Shaft of a 1.8 kW servo motor, 10,000 a year. x runs from the mounting face, positive outward.

- Customer's end: 22 h6 from 18 to 58, key 6 x 6 x 31, M5 in the end
- Lip seal 30 x 45 x 7: 1 to -6, in coolant mist
- Bearing 6206: -9 to -25, located both ways, 30 mm circlip in front
- Rotor, bore 32: -41 to -147, key 8 x 7 x 90 centred at -94
- Bearing 6204: -149 to -163
- Brake hub, bore 17: -186 to -204, key 5 x 5 x 16, 17 mm circlip behind
- Encoder hub, bore 8: -214 to -226, drawn on by an M4 screw; its 2.5 mm dog reaches forward and lies 4.5 mm from the axis

Rotor, brake and encoder go on from the rear. Loads: 28.7 N m peak, 17.7 N m from the brake at rest, 690 N across at 42, 340 N along, 3,000 rpm.

Everything slides on from one end or the other, so the diameters grow from both ends to a single 37 mm collar between front bearing and rotor. The collar locates both.

The seal's track is 29.9 mm, so the 30 mm bearing passes over it without scratching. It is no smaller because a 30 mm lip seal asks for h11, at least 29.87 mm: a track of 29.8 mm would be 0.07 mm under that. Only this track is induction-hardened. Behind the rear bearing a 19.6 mm neck clears that bearing's bore.

C45 is ample: at the weakest section, the brake hub's keyway taken as a 14 mm circle, 17.7 N m gives 33 MPa of shear. An undercut at the 22 mm shoulder lets the grinding wheel run out.

The three keyways and the encoder's flat lie in one line, so they are milled without turning the shaft. It is turned from bar, and the seats are ground between centres. The centres run in 60 degree countersinks at the two tapped end holes, one 8 mm wide at the M5 and one 6 mm wide at the M4; plain threads would give them only an edge to run on. Bearing and brake hub seats are 0.01 mm tight, the rotor's 0.05.

CAD program (CadQuery, mm):

```python
"""Shaft, drawn along Z: z is the brief's x, and the keyways open toward +Y."""

import math
import cadquery as cq

TIP_X = 58
STACK_X, SHEET_T, SHEETS = -44, 0.5, 200
STACK_L = SHEETS * SHEET_T
FRONT_BEARING_X, FRONT_BEARING = -9, (30, 62, 16)  # 6206
REAR_BEARING_X, REAR_BEARING = -149, (20, 47, 14)  # 6204
ENCODER_X = -214
PITCH = {2: 0.4, 2.5: 0.45, 3: 0.5, 4: 0.7, 5: 0.8, 6: 1}
RELIEF_DEPTH, RELIEF_W = 0.3, 2.5  # undercut at the 22 mm shoulder, DIN 509 E


def lean(height, draft):
    return height * math.tan(math.radians(draft))


ROTOR_SEAT = 32
ROTOR_PRESS = 0.05
ROTOR_KEY = (8, 7, 90)
ROTOR_KEY_DEPTH = 4
BALANCE_T = 3
SHAFT_D, SHOULDER_X = 21.99, 18
SEAL_TRACK_D, SEAT_X = 29.9, -5  # within h11 for the seal, yet the bearing passes over its track without touching it
KEY = (6, 6, 31)
KEY_X = 26.5
KEY_DEPTH = 3.5
KEYWAY_W = KEY[0] - 0.02  # P9
END_THREAD, END_DRILL = 12, 15  # M5
END_CENTRE, STUB_CENTRE = 8, 6  # widths of the 60 degree countersinks that the grinding centres run in
COLLAR_D, REAR_SHOULDER_D, NECK_D, BEARING_PRESS = 37, 26, 19.6, 0.01
FRONT_CLIP, REAR_CLIP = (28.6, 1.5, 1.6), (16.2, 1, 1.1)  # groove diameter, ring, groove width: DIN 471
BRAKE_HUB_X, BRAKE_HUB_L, BRAKE_HUB_PLAY, BRAKE_SEAT_D = -186, 18, 0.1, 17
HUB_KEY, HUB_KEY_DEPTH = (5, 5, 16), 3
TAIL_D, STUB_D, STUB_L, STUB_THREAD, STUB_DRILL = 12, 8, 12, 10.5, 12.5
TAIL_FLAT = 4.5
DOG_L = 2.5
HUB_PRESS = 0.01


def turned(*points):
    """A solid revolved about Z, through (radius, height) corners."""
    return cq.Workplane("XZ").polyline(points).close().revolve(360, (0, 0, 0), (0, 1, 0))


def tapped(size, thread, drill):
    """A blind tapped hole that runs down from the origin."""
    core = (size - PITCH[size]) / 2
    return turned((0, 0), (size / 2, 0), (size / 2, -thread), (core, -thread), (core, -drill), (0, -drill - lean(core, 31)))


def relief(diameter, shoulder):
    """Outline of the undercut on that diameter, down to a shoulder."""
    floor = diameter / 2 - RELIEF_DEPTH
    return [(diameter / 2, shoulder + RELIEF_W), (floor, shoulder + RELIEF_W - lean(RELIEF_DEPTH, 75)), (floor, shoulder)]


def keyway(length, width, middle, floor):
    """A round-ended keyway that opens toward +Y."""
    return cq.Workplane("ZX", origin=(0, floor, middle)).slot2D(length, width).extrude(KEY[1])


FRONT_SEAT_D, REAR_SEAT_D, ROTOR_SEAT_D = FRONT_BEARING[0] + BEARING_PRESS, REAR_BEARING[0] + BEARING_PRESS, ROTOR_SEAT + ROTOR_PRESS
COLLAR_X, ROTOR_X = FRONT_BEARING_X - FRONT_BEARING[2], STACK_X + BALANCE_T
HUB_END_X, STUB_END_X = BRAKE_HUB_X - BRAKE_HUB_L - BRAKE_HUB_PLAY, ENCODER_X - STUB_L
HUB_KEY_X, ROTOR_KEY_X = BRAKE_HUB_X - BRAKE_HUB_L / 2, STACK_X - STACK_L / 2
HUB_SEAT_D, STUB_SEAT_D, FLAT_END_X = BRAKE_SEAT_D + HUB_PRESS, STUB_D - 0.02, ENCODER_X + DOG_L + 0.3
SUNK_KEYS = [(ROTOR_KEY, ROTOR_KEY_X, ROTOR_SEAT / 2 - ROTOR_KEY_DEPTH), (HUB_KEY, HUB_KEY_X, BRAKE_SEAT_D / 2 - HUB_KEY_DEPTH)]  # size, middle, floor
FRONT_STEPS = [(SHAFT_D, TIP_X, 1), (SEAL_TRACK_D, SHOULDER_X, 1), (FRONT_SEAT_D, SEAT_X, 0.5), (COLLAR_D, COLLAR_X, 0.5)]
REAR_STEPS = [(STUB_SEAT_D, STUB_END_X, 0.5), (TAIL_D, ENCODER_X, 0.3), (HUB_SEAT_D, HUB_END_X - 2.8, 0.5), (NECK_D, BRAKE_HUB_X, 0.2), (REAR_SEAT_D, REAR_BEARING_X - REAR_BEARING[2] - 1, 0.2),
              (REAR_SHOULDER_D, REAR_BEARING_X, 0.5), (ROTOR_SEAT_D, STACK_X - STACK_L - BALANCE_T - 1, 1), (COLLAR_D, ROTOR_X, 0.5)]
CLIP_GROOVES = [(FRONT_CLIP[0], FRONT_BEARING_X, FRONT_BEARING_X + FRONT_CLIP[2]), (REAR_CLIP[0], HUB_END_X - REAR_CLIP[2], HUB_END_X)]


def stepped(steps, way):
    """Outline (radius, height) of steps that grow in that way along Z."""
    points = []
    for diameter, start, edge in steps:
        if points and points[-1][0] < diameter / 2 - edge - 0.01:
            points.append((points[-1][0], start))
        points += [(max(diameter / 2 - edge, points[-1][0] if points else 0), start), (diameter / 2, start + way * edge)]
    return points


shaft = turned((0, TIP_X), *stepped(FRONT_STEPS, -1), *stepped(REAR_STEPS, 1)[::-1], (0, STUB_END_X))
shaft = shaft.cut(turned(*relief(SHAFT_D, SHOULDER_X), (SHAFT_D / 2, SHOULDER_X)))
for diameter, low, high in CLIP_GROOVES:
    shaft = shaft.cut(turned((diameter / 2, low), (COLLAR_D, low), (COLLAR_D, high), (diameter / 2, high)))

shaft = shaft.cut(keyway(2 * KEY[2], KEYWAY_W, KEY_X + KEY[2], SHAFT_D / 2 - KEY_DEPTH))  # runs out at the tip
for (width, _, length), middle, floor in SUNK_KEYS:
    shaft = shaft.cut(keyway(length, width, middle, floor))

flat = cq.Workplane("XY").box(TAIL_D, TAIL_D, STUB_L, centered=(True, False, False))
shaft = shaft.cut(flat.translate((0, TAIL_FLAT, FLAT_END_X - STUB_L)))

shaft = shaft.cut(tapped(5, END_THREAD, END_DRILL).translate((0, 0, TIP_X)))
shaft = shaft.cut(tapped(4, STUB_THREAD, STUB_DRILL).rotate((0, 0, 0), (1, 0, 0), 180).translate((0, 0, STUB_END_X)))
for width, end, way in ((END_CENTRE, TIP_X, -1), (STUB_CENTRE, STUB_END_X, 1)):
    shaft = shaft.cut(turned((0, end), (width / 2, end), (0, end + way * lean(width / 2, 60))))

result = shaft
```
